The hood of an electric mower has a perforated vent right above the battery. Warm air must get out, but rain falling through must not land on the battery.

Requirements, with x rearward from the vent's front end, y from the centreline and depths from the hood's underside:
- Vent: 374 mm long, half width 97 mm in front and 60 mm behind, 8 mm holes at 12 mm pitch.
- Battery top: x −36 to 312, half width 138 mm, 63 mm deep in front and 48 mm behind. Connectors stand behind it, near the centreline, but for the power plug: this reaches out to y 156 on the right, at x 318 to 343, 70 mm deep.
- Hood holes for M6 screws at 31/±128, 190/±104 and 349/±88.
- Hinge plates: inner faces at y ±163, from x −91 to −25.
- The hood swings open 96 degrees and shakes in use.
- 250 a year.

Rain has to be caught under the whole vent and let go beside the battery, while air leaves round the edges. A shallow tray of 1.5 mm S235 does this. It is laser-cut, bent and powder-coated.

It hangs 22 mm below the hood on spacers at the six screws. The gap round its edge is then about 29,000 mm², more than the vent's holes at about 24,000 mm², so the baffle doesn't choke the air. It still clears the battery by 24 mm at the rear.

The sides are 146 mm from the centreline in front, widen to 168 mm and stay there back to the rear bend at x 369. Over the battery they stay outside its 138 mm, so drips fall past it. In front, the 146 mm also leaves 17 mm to the hinge plates.

Both ends turn up, by 8 mm in front and 9 mm behind. Water therefore runs off at the sides and not over the connectors near the centreline. On the right, however, the power plug reaches 156 mm. Sides that taper with the vent would be only about 140 mm out there, and would drip on it. At 168 mm the drips fall 12 mm outside the plug. Its two leads run on outward beneath this edge, so their designer is asked for a 3.6 mm cable tie round each, between the plug and the drips: water that creeps back along a lead drops off there.

The part in FreeCAD (millimetres):

```python
"""Hood baffle. The vent's front end is at x = 287, and the hood's underside at z = 504.5."""

import math
import FreeCAD as App
import Part
from FreeCAD import Vector

SIDES = (-1, 1)
CLEAR = {3: 3.4, 4: 4.5, 5: 5.5, 6: 6.6, 8: 9, 10: 11, 12: 12.5}  # clearance holes
TOP_Z = 506
HOOD_T = 1.5
BAFFLE_DROP, BAFFLE_BOLTS = 22, [(318, 128), (477, 104), (636, 88)]


def flip(point, side=-1):
    x, y, *rest = point
    return (x, side * y, *rest)


def both(half):
    """A right half outline, closed by its mirror image."""
    return [*half, *[flip(p) for p in reversed(half)]]


def outline(points):
    """A face from corners."""
    return Part.Face(Part.makePolygon([*points, points[0]]))


def folded(thick, middle, lips, radius=None):
    """Bent sheet. The panels are lists of corners (x, y, z) on the upper skin of the sheet. Each lip is bent up from
    an end of the level middle panel, along the line between its first and last corners."""
    radius = radius or thick
    middle = [Vector(*p) for p in middle]
    solids = []
    for lip in lips:
        corners = [Vector(*p) for p in lip]
        first, last = corners[0], corners[-1]
        out = corners[1] - first
        side = 1 if out.x > 0 else -1
        turn = math.atan2(out.z, abs(out.x))
        back = radius * math.tan(turn / 2)

        # both panels stop where the bend begins
        middle = [p - Vector(side * back, 0, 0) if p.isEqual(first, 0.01) or p.isEqual(last, 0.01) else p for p in middle]
        part = back / math.hypot(out.x, out.z)
        corners[0] = first + out * part
        corners[-1] = last + (corners[-2] - last) * part
        normal = Vector(-side * math.sin(turn), 0, math.cos(turn))
        solids.append(outline(corners).extrude(normal * -thick))

        x, y, z = first.x - side * back, corners[0].y, first.z
        section = outline([Vector(x, -y, z), Vector(x, y, z), Vector(x, y, z - thick), Vector(x, -y, z - thick)])
        solids.append(section.revolve(Vector(x, 0, z + radius), Vector(0, -side, 0), math.degrees(turn)))
    sheet = outline(middle).extrude(Vector(0, 0, -thick))
    return sheet.multiFuse(solids, 1e-4).removeSplitter()


HOOD_UNDER = TOP_Z - HOOD_T
BAFFLE_AT = [(x, s * y) for x, y in BAFFLE_BOLTS for s in SIDES]
BAFFLE_Z = HOOD_UNDER - BAFFLE_DROP


def make_hood_baffle():
    middle = both([(x, y, BAFFLE_Z) for x, y in ((262, 146), (362, 146), (388, 168), (656, 168))])  # drips fall outside the power plug
    lips = [both([(656, 168, BAFFLE_Z), (684, 146, BAFFLE_Z + 9)]), both([(262, 146, BAFFLE_Z), (212, 146, BAFFLE_Z + 6), (196, 116, BAFFLE_Z + 7.92)])]
    baffle = folded(HOOD_T, middle, lips)
    holes = [Part.makeCylinder(CLEAR[6] / 2, 8, Vector(x, y, BAFFLE_Z - 4)) for x, y in BAFFLE_AT]
    return baffle.cut(holes)


result = make_hood_baffle()
Part.show(result)
```
